All power and encoder lines of a robot come in through two bulkhead sockets, and they need a removable panel in the connector box.

In mm from the panel's centre, the box frame has an opening of 132 x 158 with M6 threads at ±60 and ±88; panels follow each other every 150, each on a 2 mm rubber seal.

Both sockets lie level. The power socket's insert is 110 x 34, with M4 screws at ±65 and ±16 from its middle. The encoder socket's is 84 x 34, with screws at ±51.5 and ±16. Their flanges are 44 high and 4 thick, and their locking levers sweep 54 in height. Fitters push the plugs in by hand, with gloves on. Splashes and weld dust are normal. Make it for 1,000 robots a year.

With level sockets up to 140 long, only one fits across a 150 pitch, so they sit one above the other. The power socket is 38 below the centre and the encoder socket 38 above. Their levers then clear each other by 22, and both stay clear of the panel's own screws.

The panel is 148 x 192, laser-cut from S235 and painted. At 4 mm it stays flat on its seal and takes the push of the plugs. It has four 6.6 holes for the frame's screws.

Each window is 2 mm larger than its insert: 112 x 36 and 86 x 36. Eight M4 threads are cut straight into the plate. The outer ones, at 65, lie right at the edge of the frame's opening, so nothing may stick out behind them. Screws of 8 mm fill flange and panel exactly and end flush.

The panel has an earth thread of its own. The power socket carries 400 V, and paint and rubber part the panel from the frame, so its screws alone are no sure bond, and a loose core could make the panel live. The thread is M6 and sits at the panel's centre, in the 40 mm between the windows. On the inside, a circle of 16 mm round it is masked from the paint. An M6 x 10 screw clamps a ring lug there from the inside and fills the hole; its end stands out about 5 in front, between the levers. The harness's designer is asked for the lead: short, 6 mm² green-yellow, from this screw to the second earth terminal of the power socket's frame. The frame's first terminal has its own lead to the base's earth screw, which may hold only that one.

CAD program (build123d, mm):

```python
"""Socket panel."""

import math
from collections import namedtuple
from build123d import *

CLEAR = {3: 3.4, 4: 4.5, 5: 5.5, 6: 6.6, 8: 9, 10: 11, 12: 13.5, 16: 17.5, 20: 24}
BEND_K = 0.43


def four(x, y):
    return [(x, y), (-x, y), (-x, -y), (x, -y)]


def spot(place, x=0, y=0, z=0):
    return (place * Pos(x, y, z)).position


def heading(place, x=0, y=0, z=0):
    return (spot(place, x, y, z) - spot(place)).normalized()


FLOOR = Location()


def corner_arcs(corners, z=0):
    """For each corner (x, y) or (x, y, radius): its point, or the three points of its arc."""
    points, ends = [Vector(c[0], c[1], z) for c in corners], []
    for k, (corner, p) in enumerate(zip(corners, points)):
        if len(corner) < 3 or not corner[2]:
            ends.append((p,))
            continue
        a, b = (points[k - 1] - p).normalized(), (points[(k + 1) % len(points)] - p).normalized()
        half, r = math.acos(a.dot(b)) / 2, corner[2]
        ends.append((p + a * (r / math.tan(half)), p + (a + b).normalized() * (r / math.sin(half) - r), p + b * (r / math.tan(half))))
    return ends


def contour(corners, z=0):
    """A closed wire through the corners."""
    ends = corner_arcs(corners, z)
    edges = []
    for here, ahead in zip(ends, ends[1:] + ends[:1]):
        if len(here) == 3:
            edges.append(Edge.make_three_point_arc(*here))
        if (ahead[0] - here[-1]).length > 1e-6:
            edges.append(Edge.make_line(here[-1], ahead[0]))
    return Wire(edges)


def outline(corners, z=0, place=FLOOR):
    return Face(contour(corners, z)).moved(place)


def box_corners(x0, x1, y0, y1, r=0):
    return [(x0, y0, r), (x1, y0, r), (x1, y1, r), (x0, y1, r)]


Sheet = namedtuple("Sheet", "t corners holes windows folds taps", defaults=((), (), (), ()))


def bend_radius(sheet):
    return 1.5 * sheet.t


def bend_zones(sheet):
    """For each fold: where it starts in the flat, its allowance, its angle, and the length that the folds so far save."""
    saved, zones = 0, []
    for x, angle in sheet.folds:
        turn = math.radians(abs(angle))
        setback = (bend_radius(sheet) + sheet.t * (angle > 0)) * math.tan(turn / 2)
        allowance = turn * (bend_radius(sheet) + BEND_K * sheet.t)
        start = x - saved - setback
        saved += 2 * setback - allowance
        zones.append((start, allowance, angle, saved))
    return zones


def unfolded(sheet, points):
    return [(x - max([0] + [zone[3] for fold, zone in zip(sheet.folds, bend_zones(sheet)) if x > fold[0]]), *rest) for x, *rest in points]


def blank(sheet, tapped=True):
    """The flat pattern."""
    rounds = [Wire.make_circle(d / 2, Plane((x, y, 0))) for d, points in [*sheet.holes, *(sheet.taps if tapped else ())] for x, y in unfolded(sheet, points)]
    return Face(contour(unfolded(sheet, sheet.corners)), rounds + [contour(unfolded(sheet, w)) for w in sheet.windows])


def bend_axis(sheet, start, angle):
    return Axis((start, 0, bend_radius(sheet) + sheet.t), (0, -1, 0)) if angle > 0 else Axis((start, 0, -bend_radius(sheet)), (0, 1, 0))


def legs(sheet):
    """For each flat leg: from and to in the flat, and where folding takes it."""
    place, x = Location(), -2000
    for start, allowance, angle, _ in bend_zones(sheet):
        yield x, start, place
        centre = bend_axis(sheet, start, angle).position
        place, x = place * Pos(centre) * Rot(0, -angle, 0) * Pos(-centre) * Pos(-allowance, 0, 0), start + allowance
    yield x, 2000, place


PANEL_PITCH = 150
PANEL_H = 192
PANEL_SCREWS = four(60, 88)
PANEL_T = 4
BLANK_PANEL = Sheet(PANEL_T, box_corners(1 - PANEL_PITCH / 2, PANEL_PITCH / 2 - 1, -PANEL_H / 2, PANEL_H / 2, 3), [(CLEAR[6], PANEL_SCREWS)])
Socket = namedtuple("Socket", "row half holes")  # half: of the insert's length
SOCKETS = {"Panel socket": Socket(-38, 55, four(65, 16)), "Encoder socket": Socket(38, 42, four(51.5, 16))}  # Han 24 B and 16 B bulkhead housings
SOCKET_EARTH = (0, 0)  # on bare metal, inside (z = 0)
SOCKET_PANEL = BLANK_PANEL._replace(windows=[box_corners(-s.half - 1, s.half + 1, s.row - 18, s.row + 18, 2) for s in SOCKETS.values()],
                                    taps=[(4, [(x, y + s.row) for s in SOCKETS.values() for x, y in s.holes]), (6, [SOCKET_EARTH])])
sheet = SOCKET_PANEL

flat, zones = blank(sheet), bend_zones(sheet)
with BuildPart() as part:
    for k, (x0, x1, place) in enumerate(legs(sheet)):
        leg = (flat & outline(box_corners(x0, x1, -2000, 2000))).faces()[0]
        extrude(leg.moved(place), sheet.t, dir=heading(place, z=1))
        if k < len(zones):
            edge = leg.edges().sort_by(Axis.X)[-1]
            add(Solid.revolve(Face.extrude(edge, (0, 0, sheet.t)), abs(zones[k][2]), bend_axis(sheet, x1, zones[k][2])).moved(place))

result = part.part
```
